- What it does: forms the floor of a container that houses a generator set, and keeps spills and road dirt apart.
- Datum: centreline of the container, and the tops of the joists.
- Area to cover: 2,344 mm between the side rails, 5,702 mm between the end frames.
- Joists run across at 471 mm pitch, with flanges 45 mm wide.
- Two steel rails, 60 mm wide and 912 mm either side of the centreline, lie lengthwise on the floor. They carry about 9 t of machinery and are stiff enough to pass it to the joists.
- Elsewhere a fitter stands on it: 1 kN on one foot.
- Oil, diesel and water reach it.
- 120 containers a year, each with its whole floor.

The joists carry the machinery, so the plate's own load is a fitter between two of them. The clear span is 471 - 45 = 426 mm. If a 300 mm strip takes the 1 kN, 4 mm plate sees 106,500 / 800 = 133 MPa, below the 235 MPa yield of S235. At 3 mm it would be 237 MPa.

The floor is split along the centreline into two equal plates of 1,172 x 5,702 mm. Each can be cut from a 1,250 x 6,000 sheet and weighs 210 kg; a single piece would weigh 420 kg and need plate over 2.3 m wide. The plates are plain laser-cut rectangles, welded to the joists. They have no holes, so nothing leaks through at a fastener. Their seams would leak with welds at the joists alone: the joint along the centreline and the one along each side rail would stay open between joists, and oil would run through to the ground. All three are therefore welded from above without a break over their full 5,702 mm, which makes 17.1 m of weld a container. The side welds fill the groove at each rail's rounded edge. They are made and ground flush before the walls go up, because pillars and wall sills stand over them.

The model, in build123d:

```python
"""Floor plate, one of two alike. The origin is the middle of its upper face: the tops of the joists are at z = -4, and the container's centreline runs along one long edge, 586 from the origin."""

import math
from build123d import *

LENGTH = 6058
CORNER_Y = 178
SKIN = 1212  # outer face of the side walls
RAIL_FLANGE = 40
RAIL_LENGTH = LENGTH - 2 * CORNER_Y
FLOOR_T, FLOOR_HALF = 4, SKIN - RAIL_FLANGE


def outline(*points):
    """A face through corners (u, v) or (u, v, radius)."""
    corners = [Vector(p[0], p[1]) for p in points]
    ends, edges = [], []
    for k, (point, here) in enumerate(zip(points, corners)):
        radius = point[2] if len(point) > 2 else 0
        if not radius:
            ends.append((here, here, None))
            continue
        back, on = (corners[k - 1] - here).normalized(), (corners[(k + 1) % len(corners)] - here).normalized()
        half = math.acos(back.dot(on)) / 2
        start, end = (here + way * (radius / math.tan(half)) for way in (back, on))
        crown = here + (back + on).normalized() * (radius / math.sin(half) - radius)
        ends.append((start, end, Edge.make_three_point_arc(start, crown, end)))
    for (_, end, arc), (start, _, _) in zip(ends, ends[1:] + ends[:1]):
        edges += [arc] if arc else []
        edges += [Edge.make_line(end, start)] if (start - end).length > 1e-6 else []
    return Face(Wire(edges))


def rect(u0, u1, v0, v1, radius=0):
    return outline((u0, v0, radius), (u1, v0, radius), (u1, v1, radius), (u0, v1, radius))


def oblong(u, v, wide, high, radius=0):
    return rect(u - wide / 2, u + wide / 2, v - high / 2, v + high / 2, radius)


VIEWS = {"X": (Plane.YZ, Vector(1, 0, 0)), "Y": (Plane.XZ, Vector(0, 1, 0)), "Z": (Plane.XY, Vector(0, 0, 1))}


def pads(axis, starts, length, sketch, mode=Mode.ADD):
    """Extrudes one sketch or several along an axis, from each of the starts. A sketch is in (y, z) for X, (x, z) for Y and (x, y) for Z."""
    plane, way = VIEWS[axis]
    faces = [Pos(way * start) * (plane * face) for start in starts for face in (sketch if isinstance(sketch, list) else [sketch])]
    extrude(faces, amount=abs(length), dir=way * math.copysign(1, length), mode=mode)


def pad(axis, start, end, sketch, mode=Mode.ADD):
    pads(axis, [start], end - start, sketch, mode)


axis = "Z"
start = -FLOOR_T
end = 0
sketch = oblong(0, 0, FLOOR_HALF, RAIL_LENGTH)  # its long edges are welded without a break, to the other plate and to the side rail

with BuildPart() as piece:
    pad(axis, start, end, sketch)

result = piece.part
```
